- Cover for the radios under a drone. Datum: centre of the belly plate's underside, nose −y, z up. The plate is 172 × 170 mm with 14 mm corners.
- Four M3 posts at (±72, ±52) end at z = −25.7.
- Radios hang down to z = −19. Below, a swinging camera reaches up to z = −30.
- The camera's mount, 68 × 73 mm, centred at (0, −32.5), must come out downward with the cover in place.
- Four 8 mm legs leave through the sides at x = ±86, y = ±70, z = −16, sloping down; the cover comes off with the legs on.
- M8 antennas: +x side at y = −24, z = −12.7; rear at x = ±36, z = −15.7.
- It carries only itself and three 8 g antennas. 120 a year.

A light, shallow cover at this volume suits thermoforming: ABS sheet, 2 mm thick, is drawn over a raised tool and ends at about 1.5 mm. The walls lean 3° so that it comes off the tool, and the floor's edge has a 4 mm radius.

The floor lies on the four posts, which puts the underside at z = −27.2, still clear of the camera. The rim stops 1 mm below the plate, so the screws seat on the posts and not on the rim.

Openings are milled after forming. A 76 × 80 mm hatch leaves at least 3 mm round the camera's mount and lets air in to the radios. Four notches, 11 mm wide, are open at the rim, so the box drops away past the legs. They reach down to z = −23.7, about 3 mm below the tubes. Three 8.2 mm holes take the antennas.

The model, in CadQuery:

```python
"""Belly box."""

import math
import cadquery as cq

ARM_Z = 245
STOUT = 2.28
M3_CLEAR = 3.4
BELLY_Z = -60
BELLY_TOP = ARM_Z + BELLY_Z
BELLY_UNDER = BELLY_TOP - STOUT
BOX_W, BOX_L, BOX_R, BOX_DRAFT, BOX_EDGE = 172, 170, 14, 3, 4
BOX_T = 1.5
BOX_GAP = 1
BOX_POST, BOX_POSTS = 28, [(x, y) for x in (-72, 72) for y in (-52, 52)]
BOX_DEPTH = BOX_POST - STOUT + BOX_T
STRUT_Y = 70
ANTENNA_Y = -24
ANTENNA_Z = 170
ANTENNA_D = 8
REAR_ANTENNA_X, REAR_ANTENNA_Z = 36, 167
NOTCH_W, NOTCH_Z = 11, 159
HATCH, HATCH_R, HATCH_Y = (76, 80), 8, -33  # the whole gimbal comes out through it, and it airs the transmitter


def box_form(past, depth=0):
    """The belly box as a solid, hanging from z = past, depth under its skin."""
    lean = math.tan(math.radians(BOX_DRAFT))
    sections = []
    for z in (past, depth - BOX_DEPTH):
        inset = depth - z * lean
        section = cq.Sketch().rect(BOX_W - 2 * inset, BOX_L - 2 * inset).vertices().fillet(BOX_R - inset)
        sections.append(section.moved(cq.Location(cq.Vector(0, 0, z))))
    return cq.Workplane("XY").placeSketch(*sections).loft().faces("<Z").edges().fillet(BOX_EDGE - depth)


def on_box(facing, half, along, height):
    """A place on the box's wall that stands so far from the middle at the rim, its z pointing out."""
    drop = BELLY_UNDER - height
    return (
        cq.Location((0, 0, 0), (0, 0, 1), facing)
        * cq.Location((half - drop * math.tan(math.radians(BOX_DRAFT)), along, -drop))
        * cq.Location((0, 0, 0), (0, 1, 0), 90 + BOX_DRAFT)
    )


BOX_NOTCHES = [(i, j * STRUT_Y) for i in (-1, 1) for j in (-1, 1)]  # side and y of each strut's way out
ANTENNA_SEATS = [on_box(0, BOX_W / 2, ANTENNA_Y, ANTENNA_Z), *[on_box(90, BOX_L / 2, side * REAR_ANTENNA_X, REAR_ANTENNA_Z) for side in (-1, 1)]]  # video, command, telemetry

box = box_form(-BOX_GAP).cut(box_form(1, BOX_T))

notches = (
    cq.Workplane("XY", origin=(0, 0, NOTCH_Z - BELLY_UNDER))
    .pushPoints([(side * BOX_W / 2, y) for side, y in BOX_NOTCHES])
    .rect(20, NOTCH_W)
    .extrude(BOX_DEPTH)
)
box = box.cut(notches)

for seat in ANTENNA_SEATS:
    box = box.cut(cq.Workplane(cq.Plane(seat)).circle(ANTENNA_D / 2 + 0.1).extrude(2 * BOX_T, both=True))

posts = cq.Workplane("XY", origin=(0, 0, -BOX_DEPTH)).pushPoints(BOX_POSTS).circle(M3_CLEAR / 2).extrude(BOX_T)
hatch = (
    cq.Workplane("XY", origin=(0, HATCH_Y, -BOX_DEPTH))
    .rect(*HATCH)
    .extrude(BOX_T)
    .edges("|Z")
    .fillet(HATCH_R)
)
box = box.cut(posts).cut(hatch)

result = box
```
